- Leads a robot's cables up through the turning first joint, and keeps them out of its grease. 400 a year.
- Datum: underside of the base's roof, heights upward.
- Base: 45 H7 bore from 0 to 20 mm, then a recess 72 mm across and 3 mm deep.
- Around it, from 28 to 107 mm, a hollow shaft with a 48 mm bore turns at up to 1,310 rpm.
- A 45 x 62 x 8 lip seal in the turret runs on it at 123 mm, at up to 40 rpm. The turret is lowered over it with the seal already fitted.
- A bought nylon edge bush goes into each end before the turret comes on: 39 mm bore, 41 mm shank, 5 mm long, with a 2 mm rim that tapers from 42.5 to 41 mm.
- The harness is 29.5 mm across at the foot and spreads to 38.7 mm from 122 mm up, where its leads part for a seal above. It twists as the joint turns.
- Nothing may stand above 136 mm.

The space is a thin ring: cables inside, a fast shaft outside. A 45 mm tube with a 40 mm bore leaves 1.5 mm to the shaft and a 2.5 mm wall, which is too thin for plastic to stay true over 132 mm. So it is turned from C45, which can also be hardened.

The foot is 45.06 mm across and pressed 20 mm deep. A 49 mm collar, 3 mm high, stops it in the recess and sets the height.

The lip would wear a groove in soft steel, so its track is hardened to 55 HRC and ground. Above the track a 20° cone falls to 42.5 mm, and the upper bush's rim carries it on to 41 mm, so the seal opens gently as the turret comes down blind.

Both ends are bored to 41 mm, 6 mm deep, for the bushes. With the upper bush's rim in place the top is at 134 mm, 2 mm under the limit.

The part in FreeCAD (millimetres):

```python
"""Base cable sleeve."""

import math
import FreeCAD as App
import Part
from FreeCAD import Vector

PRESS = 0.02
LEAD = 0.5
SEAL_LEAD = 20  # degrees between the axis and the cone over which the lip goes onto its track; the track is hardened and plunge ground
PILOT = 3
BASE_TOP = 130
BASE_CEILING = 104
SLEEVE_D, SLEEVE_BORE, SLEEVE_COLLAR, SLEEVE_TOP = 45, 40, 49, 236
EDGE_SEAT = 41
EDGE_DEPTH = 6
SLEEVE_TIP = 42.5


def lean(length, angle):
    return abs(length) * math.tan(math.radians(angle))


def half_section(points):
    """The face (radius, z) that is revolved into a round piece."""
    corners = [Vector(r, 0, z) for r, z in points]
    return Part.Face(Part.makePolygon(corners + corners[:1]))


def chamfered(points, corners, size=LEAD):
    """The section with a chamfer at each of the corners named by number."""
    out = []
    for k, (r, z) in enumerate(points):
        if k not in corners:
            out.append((r, z))
            continue
        for qr, qz in (points[k - 1], points[(k + 1) % len(points)]):
            length = math.hypot(qr - r, qz - z)
            out.append((r + (qr - r) * size / length, z + (qz - z) * size / length))
    return out


def turned(points):
    return half_section(points).revolve(Vector(0, 0, 0), Vector(0, 0, 1), 360)


SLEEVE_SEAT, SLEEVE_LENGTH = BASE_TOP - 2 * PILOT - BASE_CEILING, SLEEVE_TOP - BASE_CEILING
SLEEVE_CONE = SLEEVE_LENGTH - lean((SLEEVE_D - SLEEVE_TIP) / 2, 90 - SEAL_LEAD)
SLEEVE_SECTION = chamfered([(EDGE_SEAT / 2, 0), (SLEEVE_D / 2 + 1.5 * PRESS, 0), (SLEEVE_D / 2 + 1.5 * PRESS, SLEEVE_SEAT), (SLEEVE_COLLAR / 2, SLEEVE_SEAT), (SLEEVE_COLLAR / 2, SLEEVE_SEAT + PILOT),
                            (SLEEVE_D / 2, SLEEVE_SEAT + PILOT), (SLEEVE_D / 2, SLEEVE_CONE), (SLEEVE_TIP / 2, SLEEVE_LENGTH), (EDGE_SEAT / 2, SLEEVE_LENGTH), (EDGE_SEAT / 2, SLEEVE_LENGTH - EDGE_DEPTH),
                            (SLEEVE_BORE / 2, SLEEVE_LENGTH - EDGE_DEPTH), (SLEEVE_BORE / 2, EDGE_DEPTH), (EDGE_SEAT / 2, EDGE_DEPTH)], (0, 1))

result = turned(SLEEVE_SECTION)
Part.show(result)
```
